A folding swivel chair turns on a spindle inside this upright tube, while a brace collar for the legs slides on its outside. Heights are from the top face of the hub, whose 35.2 mm bore surrounds the tube from 0 to -44 mm; angles are from one leg. The 28 mm spindle runs in two pressed-in liners, bearing at about +33 and -60 mm and each at least 1.5 mm thick there, and the upper liner's flange rests on the tube's end at +40. A separate steel flange, 66 mm across and 4 mm thick, is welded round the tube and rests on the hub's top face, where it passes the downward load to the hub; an M5 screw in the hub clamps the tube at -31 mm, -121 degrees. A 6 mm threaded keeper enters at -31 mm, 59 degrees. The open collar rests on a 4 mm cross pin at -135 mm, -45 degrees, under an 8 mm snap button at -112 mm, 45 degrees. Folded links land on the tube down to -151 mm. It carries 1.8 kN downward and 440 N·m of tilt, in rain and grit; the yearly need is 20,000.

The hub fixes the outside at 35 mm, and spindle and liners need a bore of at least 31 mm. A stock steel tube with a 1.5 mm wall leaves 32 mm.

The liners' reactions lie about 93 mm apart, so 440 N·m makes 4.7 kN at each. The upper one acts about 33 mm above the hub: 4,700 x 33 / 1,268 mm³ = 122 MPa, well inside S355's yield.

The tube is sawn 220 mm long, from +40 to -180 mm. The lower end runs past the folded links and leaves room for an end plug below the cross pin. The holes are drilled in a jig: 6.6 mm for the keeper and 8.2 mm for the snap button, each through one wall, and 4 mm through both walls for the cross pin, which is pressed in. Below the hub the outside stays plain so that the collar can slide.

CAD program (FreeCAD, mm):

```python
"""Centre tube."""

import FreeCAD as App
import Part
from FreeCAD import Vector
from math import asin, degrees, radians, sin, sqrt

BOLT_HOLE = 6.6
SPLAY = 40
PIN_R = 48
LUG_AT = 120
LUG_OFF = 30
LINK_LEN = 72
COLLAR_H = 22
COLLAR_PIN_R = 30.5
COLLAR_PIN = 4
COLLAR_PIN_TURN = -45
SNAP_D = 8
SNAP_ABOVE = 3.2
PIN_DOWN = 22
TUBE_D = 35
TUBE_WALL = 1.5
TUBE_UP = 40
TUBE_DOWN = 180
RIB_DOWN = 31
RIB_TURN = -121
leg_in_hub = App.Placement(Vector(PIN_R, 0, -PIN_DOWN), App.Rotation(Vector(0, 1, 0), -SPLAY))
lug_pin = leg_in_hub.multVec(Vector(-LUG_OFF, 0, -LUG_AT))
LINK_SLOPE = degrees(asin(sqrt(1 - ((lug_pin.x - COLLAR_PIN_R) / LINK_LEN) ** 2)))
COLLAR_Z = lug_pin.z + LINK_LEN * sin(radians(LINK_SLOPE))
COLLAR_STOP_Z = COLLAR_Z + (COLLAR_PIN - COLLAR_H) / 2
SNAP_Z = COLLAR_Z + COLLAR_H / 2 + SNAP_ABOVE
CENTRE_HOLES = [(BOLT_HOLE, -RIB_DOWN, RIB_TURN + 180, False), (COLLAR_PIN, COLLAR_STOP_Z, COLLAR_PIN_TURN, True),
                (SNAP_D + 0.2, SNAP_Z, COLLAR_PIN_TURN + 90, False)]
d = TUBE_D
wall = TUBE_WALL
start = -TUBE_DOWN
end = TUBE_UP
holes = CENTRE_HOLES

outer = Part.makeCylinder(d / 2, end - start, Vector(0, 0, start))
bore = Part.makeCylinder(d / 2 - wall, end - start, Vector(0, 0, start))
result = outer.cut(bore)
for size, z, turn, both in holes:
    back = 2 * d if both else 0
    drill = Part.makeCylinder(size / 2, 2 * d + back, Vector(-back, 0, z), Vector(1, 0, 0))
    drill.rotate(Vector(0, 0, 0), Vector(0, 0, 1), turn)
    result = result.cut(drill)

Part.show(result)
```
